- 100 a year, for a tracked climbing robot used outdoors.
- The part joins a nylon drive wheel to its shaft and passes on 10 N m at peak.
- Datum: z = 0 is the face of the bearing's inner ring next to it; z runs outward.
- Shaft: 12 mm, with a 4 × 4 × 14 mm key that stands 1.5 mm proud. It ends at z = 17.8 with an M5 thread; a screw with a 15 mm washer clamps the part against the inner ring.
- Inner ring: 15.8 mm across its shoulder. The outer ring must not be touched.
- Wheel: a boss 42 mm across with a 22.4 mm bore, from z = 2 to its outer face at z = 14. Four 4.2 mm thread-forming screws enter that face on a 32 mm circle.

A key can't bear directly on nylon at this torque: 10 N m at 6 mm radius is 1670 N. Over the key's 10 mm straight length and 1.5 mm height that makes 111 MPa, which 6061-T6 takes. The flange then spreads the torque over four screws at 16 mm radius, 156 N each.

It is turned from bar in one piece. The flange is 42 mm across, like the wheel's boss, and 4 mm thick. It ends at z = 18, just past the shaft, so the washer clamps the hub. Its 4.5 mm holes leave 2.75 mm of metal to the rim.

The body is 22 mm across, 0.2 mm smaller in radius than the wheel's bore, so it doesn't centre the wheel. The four screws do, to within their 0.15 mm of play in the 4.5 mm holes, which is close enough for a rubber track. A nose 15.6 mm across and 1 mm long touches only the bearing's inner ring. The keyway is broached right through.

The part in build123d (millimetres):

```python
"""Wheel hub. Here z runs the other way from the brief's: the inner ring's face is at z = -22, and the flange's outer face at z = -40."""

import math
from build123d import *

CLEAR = {3: 3.4, 4: 4.5, 5: 5.5, 6: 6.6, 8: 8.2}  # clearance holes
HUB_T, HUB_FLANGE_T, HUB_SCREW_R = (-40, -22), -36, 16
SHAFT_D = 12
KEY = 4


def polar(r, degrees, about=(0, 0)):
    return about[0] + r * math.cos(math.radians(degrees)), about[1] + r * math.sin(math.radians(degrees))


def ring(r, count, start=0):
    return [polar(r, start + 360 * k / count) for k in range(count)]


def corners(points):
    """For each corner (x, y, radius) of an outline: where its arc starts, its middle and its end."""
    out = []
    for before, here, after in zip(points[-1:] + points[:-1], points, points[1:] + points[:1]):
        p, r = Vector(*here[:2]), here[2] if len(here) > 2 else 0
        a, b = (Vector(*before[:2]) - p).normalized(), (Vector(*after[:2]) - p).normalized()
        half = math.acos(max(-1, min(1, a.dot(b)))) / 2
        out.append((p + a * (r / math.tan(half)), p + (a + b).normalized() * (r / math.sin(half) - r), p + b * (r / math.tan(half))) if r else (p, p, p))
    return out


def shrunk(points, by):
    """An outline's points, with every edge moved inward."""
    turn = math.copysign(1, sum(a[0] * b[1] - a[1] * b[0] for a, b in zip(points, points[1:] + points[:1])))
    out = []
    for before, here, after in zip(points[-1:] + points[:-1], points, points[1:] + points[:1]):
        p, r = Vector(*here[:2]), here[2] if len(here) > 2 else 0
        a, b = (p - Vector(*before[:2])).normalized(), (Vector(*after[:2]) - p).normalized()
        p += Vector(-a.Y - b.Y, a.X + b.X) * (turn * by / (1 + a.dot(b)))
        out.append((p.X, p.Y, r and max(r - by * turn * math.copysign(1, a.cross(b).Z), 0)))
    return out


def outline(points, inset=0):
    """A sketch through points (x, y), or (x, y, radius) for a rounded corner."""
    ends, edges = corners(shrunk(list(points), inset)), []
    for (start, middle, end), (following, _, _) in zip(ends, ends[1:] + ends[:1]):
        if start != end:
            edges.append(Edge.make_three_point_arc(start, middle, end))
        if (following - end).length > 1e-6:
            edges.append(Edge.make_line(end, following))
    with BuildSketch(mode=Mode.PRIVATE) as sketch:
        make_face(edges)
    return sketch.sketch


def box_outline(x0, y0, x1, y1, r=0):
    return [(x0, y0, r), (x1, y0, r), (x1, y1, r), (x0, y1, r)]


def slab(sketch, z0, z1, mode=Mode.ADD, on=Plane.XY):
    """Extrudes a sketch, or an outline's points, between two heights above a plane."""
    sketch = outline(sketch) if isinstance(sketch, (list, tuple)) else sketch
    extrude(on.offset(z0) * sketch, amount=z1 - z0, dir=on.z_dir, mode=mode)


def posts(points, d, z0, z1, mode=Mode.ADD, on=Plane.XY):
    with Locations(*[on.location * Pos(x, y, (z0 + z1) / 2) for x, y in points]):
        Cylinder(d / 2, abs(z1 - z0), mode=mode)


def bores(points, d, z0, z1, on=Plane.XY):
    posts(points, d, z0, z1, Mode.SUBTRACT, on)


def turned(profile, mode=Mode.ADD):
    """Revolves points (radius, z) about Z."""
    revolve(Plane.XZ * outline(profile), Axis.Z, mode=mode)


def broken(profile):
    """A profile whose points (radius, z, chamfer) are replaced by the chamfer's two ends."""
    out = []
    for before, here, after in zip(profile[-1:] + profile[:-1], profile, profile[1:] + profile[:1]):
        for other in (before, after) if len(here) > 2 else (None,):
            k = here[2] / math.dist(here[:2], other[:2]) if other else 0
            out.append(tuple(h + k * (o - h) for h, o in zip(here[:2], (other or here)[:2])))
    return out


WHEEL_HUB = broken([(6.01, HUB_T[0], 0.4), (21, HUB_T[0], 0.4), (21, HUB_FLANGE_T), (11, HUB_FLANGE_T), (11, HUB_T[1] - 1, 0.5), (7.8, HUB_T[1] - 1), (7.8, HUB_T[1]), (6.01, HUB_T[1], 0.4)])
KEYWAY_TO = SHAFT_D / 2 + 1.8

with BuildPart() as hub:
    turned(WHEEL_HUB)
    slab(box_outline(0, -KEY / 2 - 0.01, KEYWAY_TO, KEY / 2 + 0.01), *HUB_T, Mode.SUBTRACT)  # DIN 6885 keyway
    bores(ring(HUB_SCREW_R, 4), CLEAR[4], HUB_T[0], HUB_FLANGE_T)

result = hub.part
```
